Design a table's sliding top, 300 a year. It covers a 1,400 x 900 frame, and overhangs one end by 600 when extended, with a 300 N lean near that edge. A 20 mm leaf meets its other end flush. Homes are dry in winter, damp in summer.

In mm from the underside's centre, x toward the leaf:

- Leaf pins, 8 diameter, 10 long: end face, y 0, ±270, 10 up.
- 4.5 screws, 14 deep: x 228, 318, 408, 498, y ±404; x 228, 498, y 0, ±180, ±360.
- 4.0 screws, 15 deep: x −648, −248, 152, y ±270.
- 3.5 screws, up to 14 deep: x −670, −290, 90, y ±9; x 676, y ±171, ±189.
- Pads, 60 x 16 x 8, standing 7.6 proud: x 150, 365, 580, y ±436; 3.5 screws 12 either side.
- Lock pin, 8 diameter, rising 1: x −634, y 0.

The top is 1,400 x 900 mm to match the frame, and 20 mm thick to match the leaf. It is edge-glued oak with the grain lengthwise, because the overhang bends it in that direction.

Oak then moves across the width, by about 1.5% over a year. At 270 mm from the centre that is 4 mm, so the two outer pin sockets are drilled three times, to 12.4 x 8.4 mm. The middle one stays round and keeps the leaf centred. Sockets are 12 mm deep for 10 mm pins.

Pads sit in recesses 0.4 mm deep, which sets their height. They measure 70 x 18 mm, so the pads drop in easily. A 12 mm relief, 3 mm deep, clears the lock pin's tip.

Screw pilots are blind and at most 16 mm deep, leaving 4 mm under the surface. Edges are rounded to 2 mm. The panel is sanded, routed, edge-drilled in a jig and oiled.

The model, in CadQuery:

```python
"""Top."""

import cadquery as cq

LENGTH = 1400
WIDTH = 900
PANEL_T, EDGE_R = 20, 2
STROKE = 730
OVERRUN = 4  # the runners go on past the closed position, so the lock always finds its hole
APRON_T = 20
BLOCK_PILOT = 2.8
SMALL_PILOT = 2.5
PIN_Y = (-270, 0, 270)
SOCKET_D, SOCKET_DEPTH, SOCKET_SWELL = 8.4, 12, 2  # the outer sockets are drilled three times, so the top can swell
LATCH_Y, LATCH_SET = 180, 20  # off the centre line, and the pivot from the leaf's edge
SCREW_PILOT = 3.2
PILOT_DEPTH = 15
SLIDER_X = -(STROKE + OVERRUN) / 2
FLANGE_SCREWS, FLANGE_SCREW_Y = (-135, -45, 45, 135), 26
FLANGE_Y = WIDTH / 2 - APRON_T - FLANGE_SCREW_Y
BATTEN_X = [STROKE + SLIDER_X + x for x in (FLANGE_SCREWS[0], FLANGE_SCREWS[-1])]
BATTEN_SLOTS = [(0, y) for y in (-360, -180, 180, 360)]
BAR_L = 900
BAR_X, BAR_Y = (BAR_L - LENGTH) / 2 + EDGE_R, (-270, 270)
BAR_SCREWS = (-400, 0, 400)
BAR_PILOT_DEPTH = 16
STRIP_X = -290
STRIP_SCREWS = [(x, y) for x in (-380, 0, 380) for y in (-9, 9)]
LOCK_REACH = 46
LOCK_X = -LENGTH / 2 + APRON_T + LOCK_REACH
RELIEF_D = 12
RELIEF_DEPTH = 3
PAD_W = 16
PAD_L = 60
PAD_SCREWS = (-12, 12)
SIDE_PADS = [(x, y) for y in (-436, 436) for x in (150, 365, 580)]
RECESS_L, RECESS_W, RECESS_R, RECESS_DEPTH = PAD_L + 10, PAD_W + 2, 6.5, 0.4  # its depth is the pads' clearance
CAM_R = 32
KEEPER_HOLES = [(12, -9), (12, 9)]
KEEPER_X = LENGTH / 2 + LATCH_SET - CAM_R
FLANGE_PILOTS = [(STROKE + SLIDER_X + x, y) for y in (FLANGE_Y, -FLANGE_Y) for x in FLANGE_SCREWS]
BATTEN_PILOTS = [(x, y) for x in BATTEN_X for _, y in sorted([(0, 0), *BATTEN_SLOTS])]
BAR_PILOTS = [(BAR_X + x, y) for y in BAR_Y for x in BAR_SCREWS]
KEEPER_PILOTS = [(KEEPER_X - x, side + y) for side in (-LATCH_Y, LATCH_Y) for x, y in KEEPER_HOLES]
PAD_PILOTS = [(x + dx, y) for x, y in SIDE_PADS for dx in PAD_SCREWS]
STRIP_PILOTS = [(STRIP_X + x, y) for x, y in STRIP_SCREWS]
SOCKETS = [(LENGTH / 2, y + dy, PANEL_T / 2) for y in PIN_Y for dy in ((-SOCKET_SWELL, 0, SOCKET_SWELL) if y else (0,))]


def drill(places, diameter, depth):
    return cq.Workplane("XY").pushPoints(places).circle(diameter / 2).extrude(depth)


recesses = (
    cq.Workplane("XY")
    .pushPoints(SIDE_PADS)
    .rect(RECESS_L, RECESS_W)
    .extrude(RECESS_DEPTH)
    .edges("|Z")
    .fillet(RECESS_R)
)

top = (
    cq.Workplane("XY")
    .box(LENGTH, WIDTH, PANEL_T, centered=(True, True, False))
    .edges()
    .fillet(EDGE_R)
    .cut(recesses)
    .cut(drill([(LOCK_X, 0)], RELIEF_D, RELIEF_DEPTH))
    .cut(drill(FLANGE_PILOTS + BATTEN_PILOTS, SCREW_PILOT, PILOT_DEPTH))
    .cut(drill(BAR_PILOTS, BLOCK_PILOT, BAR_PILOT_DEPTH))
    .cut(drill(STRIP_PILOTS + PAD_PILOTS + KEEPER_PILOTS, SMALL_PILOT, PILOT_DEPTH))
)

socket = (
    cq.Workplane("XY")
    .moveTo(0, 0)
    .lineTo(0, SOCKET_D / 2)
    .lineTo(-SOCKET_DEPTH, SOCKET_D / 2)
    .lineTo(-SOCKET_DEPTH - 0.3 * SOCKET_D, 0)  # the drill's point
    .close()
    .revolve(360, (0, 0), (1, 0))
)
for place in SOCKETS:
    top = top.cut(socket.translate(place))

result = top
```
